- Purpose: ends the travel of a robot leg's two parallel links, both ways, and holds the robot up when its power is off.
- Datum: the lower link's pivot, x outboard, y up. The upper link's pivot is at (-11.5, 38.1).
- Both links are 10.5 mm wide with round ends. They run behind a 6 mm plate, from 0.55 to 6.55 mm off its back.
- The lower link must stop at 31.6° above level, the upper one at 55.7° below.
- Inboard, a servo flange ends at x = -5.1.
- The plate's back may be recessed by up to 2 mm for it.
- Stalled servo: 0.35 N m on the lower link at its stop, 1.1 N m on the upper link at its own.
- One shape should serve left and right legs.
- 1,800 a year.

Between the links at their two limits there is a wedge-shaped space, so one wedge can stop both. Each slanted face lies along a link's edge at its limit, which gives contact along a face instead of at a corner.

It is routed from 6 mm PVC: 2 mm sits in the plate and 4 mm stands proud, overlapping the links by 3.45 mm. The lower link is the hard case, because it lands only 2.8 to 6.2 mm from its pivot. There 0.35 N m becomes about 77 N on 11.7 mm², or 6.6 MPa, which PVC stands.

The underside stays 0.5 mm clear of the lower link's round end, and the inboard edge 0.5 mm clear of the servo flange. The two inboard corners have a 1.6 mm radius to match a routed recess. With plain flat faces and no holes, the wedge can be turned over for the other side.

The part in build123d (millimetres):

```python
"""Stop block. A wedge between the two rear links: each of its slanted faces ends their travel one way.

x points outboard and y up, but the origin is not the brief's datum: the lower link's pivot lies at (50.1, -8.4).
"""

import math
from build123d import *

SHEET = 6
LEAD_IN = 0.3  # radius of the wedge's nose
HOUSING_R = 1.6
SERVO_L = 40
SHAFT_FROM_END = 10
SERVO_MID = SERVO_L / 2 - SHAFT_FROM_END
FLANGE_L = 54
CRANK = 18.6
LIFT_SHAFT, UPPER_PIVOT, LOWER_PIVOT = (28, 0), (38.6, 29.7), (50.1, -8.4)
LINK_W = 10.5
TAIL = 18.5
STRIP = 27
STOP_HEEL = 2.5
STOP_ROOM = 0.5
DROP = 38  # the links slope down by this angle in the stance
LIFT_RANGE = (-25, 65)


def polar(start, length, angle):
    return start[0] + length * math.cos(math.radians(angle)), start[1] + length * math.sin(math.radians(angle))


def bearing(start, end):
    return math.degrees(math.atan2(end[1] - start[1], end[0] - start[0]))


def meet(one, one_angle, other, other_angle):
    """Where two lines cross, each through a point at an angle."""
    swing = math.sin(math.radians(other_angle - bearing(one, other))) / math.sin(math.radians(other_angle - one_angle))
    return polar(one, math.dist(one, other) * swing, one_angle)


def link_slope(lift):
    """The links' angle above level when the horn has turned so far from the stance."""
    crank_pin = polar(LIFT_SHAFT, CRANK, CRANK_ANGLE + lift)
    span = math.dist(crank_pin, UPPER_PIVOT)
    return bearing(crank_pin, UPPER_PIVOT) - math.degrees(math.acos((span**2 + TAIL**2 - STRIP**2) / (2 * span * TAIL)))


TAIL_PIN = polar(UPPER_PIVOT, -TAIL, -DROP)
SPAN = math.dist(LIFT_SHAFT, TAIL_PIN)
CRANK_ANGLE = bearing(LIFT_SHAFT, TAIL_PIN) + math.degrees(math.acos((SPAN**2 + CRANK**2 - STRIP**2) / (2 * SPAN * CRANK)))
WINDOW_AT = (LIFT_SHAFT[0] - SERVO_MID, 0)
FALL, RISE = (link_slope(lift) for lift in LIFT_RANGE)
FALL_EDGE, RISE_EDGE = polar(UPPER_PIVOT, LINK_W / 2, FALL - 90), polar(LOWER_PIVOT, LINK_W / 2, RISE + 90)
STOP_FOOT = polar(RISE_EDGE, STOP_HEEL, RISE)


def outline(corners):
    """A sketch through corners (x, y, radius)."""
    with BuildSketch() as sketch:
        with BuildLine():
            Polyline([corner[:2] for corner in corners], close=True)
        make_face()
        for x, y, radius in corners:
            if radius:
                fillet(sketch.vertices().sort_by_distance((x, y, 0))[0], radius)
    return sketch.sketch


def stop_back(play, radius):
    """The two inboard corners of the stop block, or with play those of its seat."""
    foot = (WINDOW_AT[0] + FLANGE_L / 2 + STOP_ROOM - play, STOP_FOOT[1] - play)
    return [(*meet(foot, 90, polar(FALL_EDGE, play, FALL + 90), FALL), radius), (*foot, radius)]


nose = meet(RISE_EDGE, RISE, FALL_EDGE, FALL)
with BuildPart() as stop:
    extrude(outline([*stop_back(0, HOUSING_R), (*STOP_FOOT, 1), (*nose, LEAD_IN)]), SHEET, dir=(0, 0, 1))

result = stop.part
```
